Each of the four arms of our robot has a hub with an open pocket, at the bottom of which sit the screws that hold the arm. Something has to keep dust out and loose screws in. That is 240 pieces a year.

The pocket is 68 mm across with a 0.5 mm chamfer at its mouth, in a flat face, round at 88 except toward the arm's tube, where it runs on level into a neck 66 wide. Three M3 threads, 6.5 deep, lie in this face on a circle of 77, evenly spaced. The hub swings through about 116 degrees, several times a second, so keep mass low and leave nothing that can catch a sleeve or a hose. It comes off only when an arm is removed, and then it should find its place by itself. There's no load but its own weight under that shaking.

With no load to carry, low mass and a clean face decide. I turn it from black acetal bar, which is light and needs no coating; then it is parted off, faced and drilled in a jig.

The disc matches the hub's 88 mm, so it overhangs nowhere, and its outer edge has a 0.5 mm chamfer. Across the neck this edge stands up as a 3 mm step, without an undercut. A plug 4 mm deep and 67.7 across enters the pocket with 0.15 mm clearance a side. It centres the cap before the screws go in.

Three countersunk M3 screws leave no heads standing out. Their countersinks take 1.7 of the 3 mm thickness, which leaves 1.3 under the heads. On the 77 circle, a head ends 2 mm inside the rim.

CAD program (build123d, mm):

```python
"""Hub cap."""

import math
from build123d import *

HUB_D = 88
HUB_POCKET = 68
HUB_CAP_T = 3
HUB_CAP_PLUG = 4
HUB_CAP_PCD = 77
LEAD = 0.5  # lead-in chamfer
CLEAR = {3: 3.4, 4: 4.5, 5: 5.5, 6: 6.6, 8: 9, 16: 17.5}
DOWN = (Align.CENTER, Align.CENTER, Align.MAX)


def half_section(points):
    """The (radius, z) outline of a turned piece."""
    with BuildSketch(Plane.XZ) as section:
        with BuildLine():
            Polyline(*points, close=True)
        make_face()
    return section.sketch


def facing(at, way):
    """A hole's mouth at a point of a face that looks this way."""
    return Plane(at, z_dir=way).location


def bore(d, depth):
    Cylinder(d / 2, depth, align=DOWN, mode=Mode.SUBTRACT)


def lead_in(d, size=LEAD):
    Cone(d / 2, d / 2 + size, size, align=DOWN, mode=Mode.SUBTRACT)


def countersunk(d, through):
    """For an ISO 10642 head."""
    bore(CLEAR[d], through)
    lead_in(CLEAR[d], (2.24 * d - CLEAR[d]) / 2)


def circle_of(pcd, count, start=0.0):
    return [(pcd / 2 * math.cos(a), pcd / 2 * math.sin(a)) for a in (math.radians(start + 360 * k / count) for k in range(count))]


HUB_CAP_HOLES = circle_of(HUB_CAP_PCD, 3, 90)
HUB_CAP_D, HUB_CAP_FIT = HUB_D, HUB_POCKET - 0.3

r = HUB_CAP_FIT / 2
with BuildPart() as cap:
    revolve(half_section([(0, -HUB_CAP_T), (HUB_CAP_D / 2 - LEAD, -HUB_CAP_T), (HUB_CAP_D / 2, LEAD - HUB_CAP_T), (HUB_CAP_D / 2, 0), (r, 0), (r, HUB_CAP_PLUG - LEAD), (r - LEAD, HUB_CAP_PLUG),
                          (0, HUB_CAP_PLUG)]), Axis.Z)
    with Locations(*[facing((x, y, -HUB_CAP_T), (0, 0, -1)) for x, y in HUB_CAP_HOLES]):
        countersunk(3, HUB_CAP_T)

result = cap.part
```
